A microscope condenser's top lens sits on an arm that tips out through 60 degrees, and this part stops the arm at both ends of its swing. Take x outward from the optical axis along the pivot, y toward the side the arm tips to, and z up from the body's flange: the pivot is at z 10 mm; the arm, at x 19.2 to 21.7, has its flank 3.8 mm from the pivot axis, reaches 8.7 mm below it and lies 29.5 degrees from level when out; the flange is free between a sleeve of 18.4 mm radius with a 0.8 mm foot fillet and its 27.5 mm rim, with an M2 clearance hole at x 23.2, y 6.3 and a 1.5 mm pin hole at x 23.2, y 10. The upright stop must adjust and return the lens, 22 mm above the pivot, within 0.05 mm; either stop takes 50 N applied 9.3 mm from the pivot; 2,000 a year, for indoor use.

One block carries both stops, milled from aluminium 6061-T6 and anodised. Its roof rises at 30 degrees to a ridge at y 8 mm, 10.14 mm above the flange. There the arm lands at 60 degrees of swing, with the slope within half a degree of its flank. A 50 N shove gives 50 × 9.3 = 465 N mm, or 66 N on the ridge, which acts on a lever of 7.0 mm about the pivot.

For the upright stop, an M2 set screw runs through the block's full 7 mm width, 6.7 mm below the pivot. It takes 465/6.7 = 69 N, and must repeat to 0.05 × 6.7/22 = 0.015 mm.

That force passes 2.8 mm to one side of the holding screw and would turn the block, so a pin sits 3.7 mm from the screw. Both holes are 5 mm deep from below, and 0.8 mm of metal is left between holding screw and stop screw.

The inner face curves round the sleeve with 0.3 mm of air, and a bevel at its foot clears the fillet.

CAD program (CadQuery, mm):

```python
"""Stop block. Origin on the optical axis at the flange, z up; x is reversed from the brief's, so outward is -x."""

from math import cos, radians, sin, tan
import cadquery as cq

EDGE = 0.3  # the neighbours' broken edges, and the air round the sleeve
END_PLAY = 0.1
DIAL_H = 6.4
BODY_D = 55
HOUSING_H = 27.2
FLANGE_T = 4
SLEEVE_D = 36.8
SLEEVE_FILLET = 0.8
PIVOT_Z = 47.7
ARM_W = 8
ARM_DRAFT = 0.5
RING_Z = 17.6
RING_H = 3.5
BLOCK_X, BLOCK_Y, BLOCK_W, BLOCK_ROOF = 25.4, 4.5, 7, 30
BLOCK_SCREW = (-23.2, 6.3)
BLOCK_SCREW_DEPTH = 5
BLOCK_PIN = (-23.2, 10)
BLOCK_PIN_D = 1.5
STOP_X, STOP_H = 20.4, 3.3  # M2; the arm is left bare of paint where it bears
SWING = 60  # until the arm lies on the stop block's roof
NECK_Z = DIAL_H + END_PLAY
SEAM_Z = NECK_Z + HOUSING_H
FLANGE_Z = SEAM_Z + FLANGE_T
RING_TOP = RING_Z + RING_H
ARM_TOP = RING_TOP - EDGE
LEAN = tan(radians(ARM_DRAFT))
RIDGE_Y, FLANK = BLOCK_Y + BLOCK_W / 2, radians(SWING + ARM_DRAFT)
BLOCK_H = round(PIVOT_Z - FLANGE_Z - (ARM_W / 2 - ARM_TOP * LEAN - RIDGE_Y * cos(FLANK)) / sin(FLANK), 2)
EAVES_H = BLOCK_H - BLOCK_W / 2 * tan(radians(BLOCK_ROOF))

body = cq.Workplane("XY").circle(BODY_D / 2 - EDGE).extrude(BLOCK_H)

# sleeve with the cone that clears its fillet
sleeve_r = SLEEVE_D / 2 + EDGE
sleeve = (
    cq.Workplane("XZ")
    .polyline([
        (0, 0),
        (sleeve_r + SLEEVE_FILLET, 0),
        (sleeve_r, SLEEVE_FILLET),
        (sleeve_r, BLOCK_H + 1),
        (0, BLOCK_H + 1),
    ])
    .close()
    .revolve(360, (0, 0, 0), (0, 1, 0))
)

block = (
    cq.Workplane("YZ", origin=(-BLOCK_X, 0, 0))
    .polyline([
        (BLOCK_Y, 0),
        (BLOCK_Y + BLOCK_W, 0),
        (BLOCK_Y + BLOCK_W, EAVES_H),
        (RIDGE_Y, BLOCK_H),  # roof
        (BLOCK_Y, EAVES_H),
    ])
    .close()
    .extrude(BLOCK_X / 2)
    .intersect(body)
    .cut(sleeve)
)

for place, d in (BLOCK_SCREW, 2), (BLOCK_PIN, BLOCK_PIN_D):
    block = block.cut(cq.Workplane("XY").moveTo(*place).circle(d / 2).extrude(BLOCK_SCREW_DEPTH))

stop_hole = cq.Workplane("XZ").moveTo(-STOP_X, STOP_H).circle(2 / 2).extrude(-BODY_D / 2)

result = block.cut(stop_hole)
```
